- Joins the rear legs of a removable cage and takes the one screw that locks the cage to a quadcopter's deck. Datum: screw axis, x to the tail, mm.
- It lies flat on the deck, which is at least 46 wide here and ends at x 7.5.
- Legs: 1.5 thick, 40 apart inside. They stand on the plate from x −6 to 6.5, each with a tab 5.5 long and 1.5 high pointing down at x 0, its tip chamfered 0.4 all round.
- Screw: M3 cap screw, head 5.5 across, from above.
- The deck has cable-tie windows 6.5 × 13.5 at y ±11, which must stay usable.
- Load: 20 N upward through the two legs.
- Damp conditions.
- 2,000 a year.

The legs' tabs are 1.5 mm high, so 1.5 mm sheet lets them end flush with the deck. FR4 stands the damp and is simply routed to shape.

The plate is 43 mm wide, flush with the outside of the legs, and 13 mm long, just enough to carry their 12.5 mm soles. A notch in each end, 5.8 mm long, takes the leg's tab. A 3.4 mm hole gives the screw some freedom.

Two windows match those in the deck. They leave a bar 3.25 mm wide on each side, and these bars carry the lift. With 10 N at each leg, 16.5 mm from the window's inner end, the stress is 10 × 16.5 / 2.44 = 68 MPa, against about 400 MPa.

The notches are open below, so glue alone holds the legs down. On the tab's inner face it holds over 3.4 mm between the notch's reliefs and 1.1 mm above the tip's chamfer, so it sees 10 / (3.4 × 1.1) = 2.7 MPa.

The part in build123d (millimetres):

```python
"""Foot plate."""

from build123d import *

T = 1.5  # stock laminate, the core of a 1.6 board; each batch is measured and entered here, and the notches follow
PLAY = 0.15  # half of it lies behind each tab, as the bond line
END_PLAY = 0.3  # notch over tab, where both are routed
RELIEF_R = 0.6  # in the inner corners of each notch, so that the square tab seats
TIE_WINDOW, TIE_WINDOW_Y, TIE_WINDOW_R = (6.5, 13.5), 11, 1.5
CAGE_GAP = 40
FOOT_PLATE_L, FOOT_TAB = 13, 5.5
LOCK_HOLE = 3.4


def notch(tab_length):
    """The notch for a tab, in an edge along x that faces +y, with its corners relieved."""
    width, depth = tab_length + END_PLAY, T + PLAY / 2
    with BuildSketch() as opening:
        Rectangle(width, 2 * depth)
        with Locations((0, -depth)), GridLocations(width - 2 * RELIEF_R, 0, 2, 1):
            Circle(RELIEF_R)
    return opening.sketch


def both_edges(x, width):
    """Two places across a plate of this width, each facing out of its edge."""
    return [Location((x, width / 2), 0), Location((x, -width / 2), 180)]


def lock_openings(hole):
    """The lock's hole and the two tie windows that foot plate and upper deck share."""
    with BuildSketch() as openings:
        Circle(hole / 2)
        with GridLocations(0, 2 * TIE_WINDOW_Y, 1, 2):
            RectangleRounded(*TIE_WINDOW, TIE_WINDOW_R)
    return openings.sketch


width = CAGE_GAP + 2 * T
with BuildPart() as foot_plate:
    with BuildSketch():
        Rectangle(FOOT_PLATE_L, width)
        with Locations(*both_edges(0, width)):
            add(notch(FOOT_TAB), mode=Mode.SUBTRACT)
    extrude(amount=T)
    extrude(lock_openings(LOCK_HOLE), T, mode=Mode.SUBTRACT)

result = foot_plate.part
```
